In a scooter damper with a 20 mm bore, this piece parts the oil from nitrogen charged to 35 bar. Take its oil-side face at full extension as the datum, with distances toward the gas.
- It carries a 17.5 x 1.5 O-ring and moves 3.75 mm in a full stroke.
- By then the end of the piston rod has come to 9.5 mm, with a nut 11.6 mm across its corners. Keep at least 1 mm clear, since cold oil shrinks.
- The cylinder's end shoulder, from 18 to 20 mm across, lies at 13.5 mm. Keep 2 mm of spare travel before it.
- Beyond the shoulder is a recess 16 mm across and 2 mm deep, ending in a 140 degree drill point.
- Pressures are equal in use. In the proof test it rests on the shoulder with 300 bar on the oil side alone.
- We need 20,000 a year.

The rod's end reaches 5.75 mm into this piston at full stroke, so it has to be a cup. The cup is 13 mm across and 7.2 mm deep, which clears the nut and leaves 1.45 mm at the rod's end.

A flat floor that short would be thin, and the proof test loads it from one side. The cylinder's recess offers room, so the floor grows into a conical crown, 15.5 mm across and 3.8 mm thick in the middle, where a plate bends most. It nests in the drill point with 0.2 mm to spare.

The rim is 19.9 mm across and 7 mm long, leaving 2.75 mm of spare travel. Its groove squeezes the O-ring by 20%. On the shoulder, 300 bar gives 9,420 N / 38 mm² = 247 MPa. The 6061-T6 bears 275, so the margin is thin but belongs to the test only.

It is turned from bar: rim, groove and cup in one chucking, the crown in a second.

The model, in FreeCAD:

```python
"""Floating piston."""

import FreeCAD as App
import Part
from FreeCAD import Vector
from math import radians, tan

EDGE = 0.3  # broken edges
POINT = tan(radians(20)) / 2  # length of a 140 degree drill point for each mm of diameter
BORE = 20
GROOVE_D = 17.6
GROOVE_W = 2
PLUG_D = BORE - 0.1  # of the rim
FLOAT_L = 7
CUP_D = 13
CUP_L = 7.2
CROWN_D, CROWN_TOP_D, CROWN_T = 15.5, 4, 3.8  # a cone that nests in the body's recess and bears the proof pressure on its stop
CROWN_TO = CUP_L + CROWN_T

FLOAT_OUTSIDE = [
    (PLUG_D / 2 - EDGE, 0),
    (PLUG_D / 2, EDGE),
    (PLUG_D / 2, FLOAT_L - EDGE),
    (PLUG_D / 2 - EDGE, FLOAT_L),
    (CROWN_D / 2, FLOAT_L),
    (CROWN_D / 2, CROWN_TO - (CROWN_D - CROWN_TOP_D) * POINT),
    (CROWN_TOP_D / 2, CROWN_TO),
]
FLOAT_RING_AT = (FLOAT_L - GROOVE_W) / 2

profile = [(0, 0)] + FLOAT_OUTSIDE + [(0, CROWN_TO), (0, 0)]
outline = Part.makePolygon([Vector(r, 0, z) for r, z in profile])
piston = Part.Face(outline).revolve(Vector(0, 0, 0), Vector(0, 0, 1), 360)

groove_at = Vector(0, 0, FLOAT_RING_AT)
groove = Part.makeCylinder(BORE / 2, GROOVE_W, groove_at).cut(
    Part.makeCylinder(GROOVE_D / 2, GROOVE_W, groove_at)
)
cup = Part.makeCylinder(CUP_D / 2, CUP_L)  # room for the piston nut

result = piston.cut(groove).cut(cup)
Part.show(result)
```
